A lathe spindle carries its chuck on a short taper, clamped by six screws. One driver between nose and chuck has to carry the torque if the clamping slips.

- Spindle side: a blind hole, 35 mm in diameter and 12 mm deep, in the nose's face on a 330.2 mm circle.
- Chuck side: a blind pocket opposite, 35.7 mm in diameter and 10 mm deep. The two faces touch when the chuck is on.
- Torque: 2,700 N m, in either direction, so 2,700/0.165 = 16.4 kN on the driver.
- The taper alone centres the chuck. The driver must not disturb it or hold the faces apart.
- It stays in the spindle when the chuck is changed, and survives knocks from a heavy chuck being lowered over it.
- Quantity: 20 a year.

A plain pin does this, with a thread through its axis. It is 20 mm long: 12 mm fill the spindle's hole and 8 mm stand out, which leaves 2 mm free at the bottom of the chuck's pocket, so the faces still close.

The diameter is 35.03 mm. That is 0.03 mm over the hole, a press fit that keeps the pin in the spindle. In the pocket it has about 0.33 mm all round and leaves the centring to the taper.

A solid pin shuts air and oil into the blind hole, which can keep it off the floor, and it offers nothing to pull it out by. So this one has an M10 thread right through its axis: the air leaves that way, and a screw run down against the hole's floor jacks out a worn pin.

At 16.4 kN the section, 962 mm² less the thread's 79 mm², sees 19 MPa in shear. The pocket's wall sees more: 16,400/(35 × 7) = 67 MPa on the length beyond the chamfer. The mouth of the spindle's hole is the busiest place, because the force acts 3.5 mm outside it and tilts the pin. On 11 mm of grip that makes 16,400 × (4 × 11 + 6 × 3.5)/(35 × 11²) = 252 MPa. The spindle is of 42CrMo4 too, which yields at some 400 MPa when quenched and tempered, so it holds.

I turn and tap it from 42CrMo4, harden it to 45 HRC against dents and grind it to the press fit. Chamfers of 1 mm at both ends lead it into the hole and the chuck over it.

The model, in build123d:

```python
"""Drive button."""

from itertools import pairwise
from build123d import *

ADD = Mode.ADD
TIGHT = 0.03
BUTTON_D = 35
BUTTON_SUNK = 12


def revolved(profile, mode=ADD):
    with BuildSketch(Plane.XZ) as section:
        Polygon(*profile, align=None)
    revolve(section.sketch, Axis.Z, mode=mode)


def staircase(start, steps):
    """The (r, z) corners of steps given as (diameter, z where it ends)."""
    ends = [start, *(z for _, z in steps)]
    return [(d / 2, z) for (d, _), span in zip(steps, pairwise(ends)) for z in span]


def turned(start, outside, bore=0, edge=1):
    """A stepped round about z with its outer corners chamfered; bore is a diameter, or steps like outside."""
    inside = bore if isinstance(bore, list) else [(bore, outside[-1][1])]
    corners = [Vector(p) for p in staircase(start, outside) + staircase(start, inside)[::-1]]
    profile = []
    for a, b, c in zip(corners[-1:] + corners, corners, corners[1:] + corners[:1]):
        size = min(edge, (b - a).length / 3, (c - b).length / 3)
        if size and b.X and (b - a).cross(c - b).Z > 0:
            profile += [b + (a - b).normalized() * size, b + (c - b).normalized() * size]
        else:
            profile.append(b)
    revolved(profile)


bore = 10  # an M10 thread right through, for the air and a jacking screw
outside = BUTTON_D + TIGHT
height = BUTTON_SUNK + 8
edge = 1

with BuildPart() as ring:
    turned(0, [(outside, height)], bore, edge)

result = ring.part
```
